Two of these pull the fingers of a robot's gripper shut, 200 a year in all. One end turns on a 4 mm pin in a sliding block, the other on a 4 mm pin held between a pair of flat finger links. With the gripper open, the second pin is 42.5 mm further out from the middle than the first and 8.8 mm further forward. Both gaps that the part works in are 10.4 mm wide. In the block there is 6.8 mm from the pin's centre to the slot's end, whose corners are rounded to 2.7 mm, and during the stroke a fixed corner comes to within 7 mm of the line between the pins. The cylinder draws the block back with up to 700 N, so on a thing that fills the open gripper the pull in each link reaches 700/2 x 43.4/8.8 = 1730 N, dry, indoors.

The pins fix the length: √(42.5² + 8.8²) = 43.4 mm between centres. A straight bar with round ends is enough, laser-cut from bright-drawn 10 mm S235 flat and blackened. Hot-rolled plate can be 0.3 mm or more too thick, which would use up the play; drawn flat is never over size. That thickness fills the gaps with 0.2 mm of play a side, so the link can't cock and needs no washers.

The pins are fast in the neighbours and turn in this part, so its bores take the wear. Steel bears that better than aluminium, and the full 10 mm keeps the pressure to 1730/(4 x 10) = 43 MPa, which comes only once the fingers clamp and the pins hardly turn. A laser can't cut such bores true, so they are reamed in a jig to 4.04 mm, which also sets their distance.

A width of 8 mm leaves 2.8 mm to the middle of the slot's end and 3 mm to the fixed corner. Beside a bore 4 mm of steel remains, and the pull stresses it to only 1730/(4 x 10) = 43 MPa, far below the 235 MPa at which it yields.

The slot's rounded corners set that width. The link's end reaches 4 mm from the pin's centre, and the corners begin at 6.8 - 2.7 = 4.1 mm. At 10 mm wide, its edges would touch them after 0.05 mm of the 0.2 mm side play.

CAD program (CadQuery, mm):

```python
"""Drive link."""

import math
import cadquery as cq

SLIP = 0.04
JAW_T = 10
LINK_L = 70
LINK_MID = 35
LINK_ANGLE = 40
LINK_PIN = (4, 16)
PIVOTS = (31, 50)
PIVOT_Z = 94
SLIDER_PIN = 11
SLIDER_Z = 112
DRIVE_LINK_W = 8  # its end stays short of the rounded corners of the block's slot


def linkage(angle):
    """Places of the drive pin and of the finger's inner pin, with the links at this angle."""
    s, c = math.sin(math.radians(angle)), math.cos(math.radians(angle))
    return (PIVOTS[0] + LINK_MID * s, PIVOT_Z + LINK_MID * c), (PIVOTS[0] + LINK_L * s, PIVOT_Z + LINK_L * c)


DRIVE_PIN, FINGER_PIN = linkage(LINK_ANGLE)
DRIVE_LINK_L = round(math.dist(DRIVE_PIN, (SLIDER_PIN, SLIDER_Z)), 3)

result = (
    cq.Workplane("XY")
    .center(0, DRIVE_LINK_L / 2)
    .slot2D(DRIVE_LINK_L + DRIVE_LINK_W, DRIVE_LINK_W, 90)
    .extrude(JAW_T)
    .faces(">Z")
    .workplane(origin=(0, 0, 0))
    .pushPoints([(0, 0), (0, DRIVE_LINK_L)])
    .hole(LINK_PIN[0] + SLIP)
)
```
